Inside a power screwdriver's spindle, a small sliding part presses the bit down and keeps it from dropping out.

Heights are from the bit's rear end at rest, upward.
- The bit slides in a hexagon socket, 6.42 mm across flats. At 6 mm the socket opens into an 8 mm bore, with a ledge between them.
- The bore is closed by a fixed seat at 33.5 mm.
- A spring, 7.4 mm outside and of 1 mm wire, is 23.5 mm long at rest under that seat. It pushes with 19 N, and its preload must not rest on the bit.
- The bit may rise 4.5 mm and must then meet a solid stop for 100 N.
- The bit is hardened steel, 15 g. It must stay up by itself, yet come out by a pull, without tools.
- 1,500 a year.

The spring's preload goes to the ledge: a head 7.8 mm across rests there, from 6 to 10 mm. Below it a 6 mm nose reaches down through the socket and just meets the bit.

Above the head, a 4.5 mm stem runs up inside the spring, whose inside is 5.4 mm, and stops it buckling. The stem ends at 29 mm, 4.5 mm short of the seat, so it is also the solid stop. At 100 N it carries about 6 MPa.

To hold the bit, the nose has a pocket 4.1 mm across and 3.8 mm deep for a bonded 4 by 3 mm magnet. The magnet sits just inside the end, so that the nose takes the blows.

The whole is 29 mm long and turned in 303 stainless. That steel is nearly non-magnetic, so the field goes into the bit and not round through the pocket's wall.

CAD program (OpenSCAD, mm):

```openscad
// Plunger. Keeps the bit spring's preload and holds the bit up by a magnet; a worn bit pulls out once the screwdriver's suction nozzle, which surrounds it, is unscrewed

$fn = 96;

SOCKET_Z = 22;
CROSS_PIN_D = 3;
CROSS_PIN_Z = 56;
SPRING_SEAT_H = 5;
SPRING_SEAT_Z = CROSS_PIN_Z - CROSS_PIN_D / 2 - SPRING_SEAT_H;
BIT_TOP = 16;
PLUNGER_HEAD = 26;
BIT_TRAVEL = 4.5;

stem_d = 4.5;
head_d = 7.8;
neck_d = 6;
pocket_d = 4.1;
pocket_depth = 3.8;
edge = 0.2;

// origin on the bit's end, z toward its tip
stem_z = BIT_TOP + BIT_TRAVEL - SPRING_SEAT_Z;
head_z = BIT_TOP - PLUNGER_HEAD;
neck_z = BIT_TOP - SOCKET_Z;

// A turned outline as (diameter, z) points, with a lead-in on each outer corner
PLUNGER = [
    [0, stem_z],
    [stem_d - 2 * edge, stem_z],
    [stem_d, stem_z + edge],
    [stem_d, head_z],
    [head_d - 2 * edge, head_z],
    [head_d, head_z + edge],
    [head_d, neck_z - edge],
    [head_d - 2 * edge, neck_z],
    [neck_d, neck_z],
    [neck_d, -edge],
    [neck_d - 2 * edge, 0],
    [pocket_d, 0],
    [pocket_d, -pocket_depth],
    [0, -pocket_depth]
];

module turned(outline) {
    rotate_extrude()
        polygon([for (p = outline) [p[0] / 2, p[1]]]);
}

turned(PLUNGER);
```
